We need 200,000 a year of the middle lengthwise blade for the grid of a hand-pressed vegetable dicer. Measured from the middle of its cutting edge, the plastic rim that must hold its ends runs from 36 to 40.5 mm out on both sides, and seven crossing blades, 0.46 mm thick and 8 mm high, stand at 9.5 mm pitch, edges level with its own, and push up on it 2.8 mm above the edge. It must carry 196 N, its own cutting load and theirs together, spread over the middle 65 mm and directed from edge to back; it meets onion and lemon juice and goes through the dishwasher.

Food bends this blade upward between its ends, so the back is in tension and must stay whole. The seven slots for the crossing blades therefore start at the edge. They are 2.9 mm deep, in a blade 8 mm high and 0.46 mm thick, and leave 5.1 mm of back. The moment is 98 × (36 − 16.25) = 1,940 N·mm, which gives 980 MPa. Stainless 420, hardened to 52 HRC, yields near 1,450. Slotted from the back, the blade would keep under 3 mm and fail.

It is stamped from strip, hardened, then ground to a 20° edge. The slots are 0.56 mm wide, about the narrowest that a punch stands in this strip.

The blade is 78 mm long, so 3 mm of each end lies in the rim, which is moulded round it and keyed through a 1.5 mm hole. The sharp edge stops 1.5 mm short of the rim, where a blunt tab takes over that the mould can close on.

CAD program (CadQuery, mm):

```python
"""Long blade A."""

import math
import cadquery as cq

WINDOW_R = 36
PITCH, ROWS = 9.5, 3  # blades to each side of the middle one
BLADE_T, BLADE_H, EDGE_ANGLE, BLADE_CORNER = 0.46, 8, 20, 0.5
LAP_W, LAP_Y = 0.56, 2.8  # the slots' round floors bear on each other this far from the edge
BLADE_END_R, ANCHOR_D, ANCHOR_IN = 39, 1.5, 1.4  # the ends that are moulded in
TAB_Y, LAND = 1.5, 1.5  # the ends are blunt tabs, which begin this far inside the window
TALL, WIDE = 40, 120  # beyond the blade


def tan(degrees):
    return math.tan(math.radians(degrees))


def edge_length():
    """The ground edge ends short of the window's wall; the other limit, for blades that meet a corner of the grid filled by the rim, lies farther out here."""
    return math.floor(2 * min(WINDOW_R - LAND, (2 * ROWS - 1) * PITCH - LAND))


def blade_outline():
    end, edge = BLADE_END_R, edge_length() / 2
    half = [(edge, 0), (edge, TAB_Y), (end, TAB_Y), (end, BLADE_H)]
    return half + [(-x, y) for x, y in reversed(half)]


def laps():
    """Where the other set crosses this blade."""
    return [k * PITCH for k in range(-ROWS, ROWS + 1)]


def seated(diameter):
    """From the centre of a round floor to the crossing blade that bears on it."""
    return math.sqrt(diameter**2 - BLADE_T**2) / 2


def lap_span():
    """The long blades carry the load: they are slotted from the edge, and their backs, which are in tension, stay whole."""
    return 0, LAP_Y - seated(LAP_W)


def anchors():
    return [(way * (BLADE_END_R - ANCHOR_IN), (TAB_Y + BLADE_H) / 2) for way in (-1, 1)]


def make_blade():
    """It stands on its edge, which lies along x, bevelled from both sides. The origin is the middle of its back, so the edge is at z = -8."""
    bevel = BLADE_T / 2 / tan(EDGE_ANGLE / 2)
    low, high = lap_span()
    origin = (0, 0, -BLADE_H)
    blade = (
        cq.Workplane("XZ", origin=origin)
        .polyline(blade_outline())
        .close()
        .extrude(BLADE_T / 2, both=True)
        .edges("|Y")
        .fillet(BLADE_CORNER)
    )
    slots = (
        cq.Workplane("XZ", origin=origin)
        .pushPoints([(x, (low + high) / 2) for x in laps()])
        .slot2D(high - low + LAP_W, LAP_W, 90)
        .extrude(BLADE_T, both=True)
    )
    holes = (
        cq.Workplane("XZ", origin=origin)
        .pushPoints(anchors())
        .circle(ANCHOR_D / 2)
        .extrude(BLADE_T, both=True)
    )
    wedge = (
        cq.Workplane("YZ", origin=origin)
        .polyline([(0, 0), (BLADE_T, 2 * bevel), (0, TALL), (-BLADE_T, 2 * bevel)])
        .close()
        .extrude(WIDE, both=True)
    )
    return blade.cut(slots).cut(holes).intersect(wedge)


result = make_blade()
```
